A sheet steel tray hangs between two table frames by three M8 screws at each end. Its 1.5 mm end walls are too thin to take them alone. Design the backing inside each end wall; it also has to pass the load into the tray's two long walls.

The tray hangs face up. Heights are square to its face, from the outer surface downward. The face's inside is at 1.5 mm, with a 1.5 mm bend radius to the end wall, and a return flange begins at 47 mm. The long walls are plumb while the face slopes 10 degrees; along the slope there is 619 mm between them. The screws are 290 mm apart, at a height of 16.7 mm, the middle one 3 mm downhill of the face's middle. Their weld nuts have 10.5 mm spigots.

One end carries 660 N, and 90 N·m when the table is shoved sideways. Two per table, 1,200 a year.

A flat bar of 4 mm S235 does the job. It is laser cut, welded into the tray with its nuts on, and coated with it, threads masked.

Its length is what ties the corner together. It runs from long wall to long wall with 0.2 mm at each end, a gap that the corner weld closes. The ends are cut 10 degrees off square to follow the plumb walls.

The bar covers heights from 3.5 to 45 mm. That is nearly the whole end wall, yet it clears the bend, which ends at 3 mm, and stays 2 mm short of the return flange. It therefore lies flat on the wall.

Three 10.6 mm holes centre the nuts by their spigots. The sideways shove stresses the bar most at its ends, where it meets the long walls. I estimate 180 MPa there, still to be tested.

The model, in OpenSCAD:

```openscad
// Nut bar.

$fn = 96;

SLOPE = 10;
TOP_BOLT_PITCH = 290;
TOP_BOLT_DROP = 17;
LEAN = tan(SLOPE);
BEZEL_W = 622;
BEZEL_T = 1.5;
CORNER_GAP = 0.2;
NUT_BAR_T = 4;
NUT_BAR_Z = [3.5, 45];
WELD_NUT_HOLE = 10.6;
WALL_BOLTS = [for (i = [-1, 0, 1]) [i * TOP_BOLT_PITCH - TOP_BOLT_DROP * sin(SLOPE), TOP_BOLT_DROP * cos(SLOPE)]];

// An outline between two plumb edges.
function end_outline(width, low, high) =
    [for (p = [[-1, low], [1, low], [1, high], [-1, high]]) [p[0] * width / 2 - p[1] * LEAN, p[1]]];

module nut_bar() {
    linear_extrude(height = NUT_BAR_T)
        difference() {
            polygon(end_outline(BEZEL_W - 2 * (BEZEL_T / cos(SLOPE) + CORNER_GAP), NUT_BAR_Z[0], NUT_BAR_Z[1]));
            for (p = WALL_BOLTS)
                translate(p)
                    circle(d = WELD_NUT_HOLE);
        }
}

nut_bar();
```
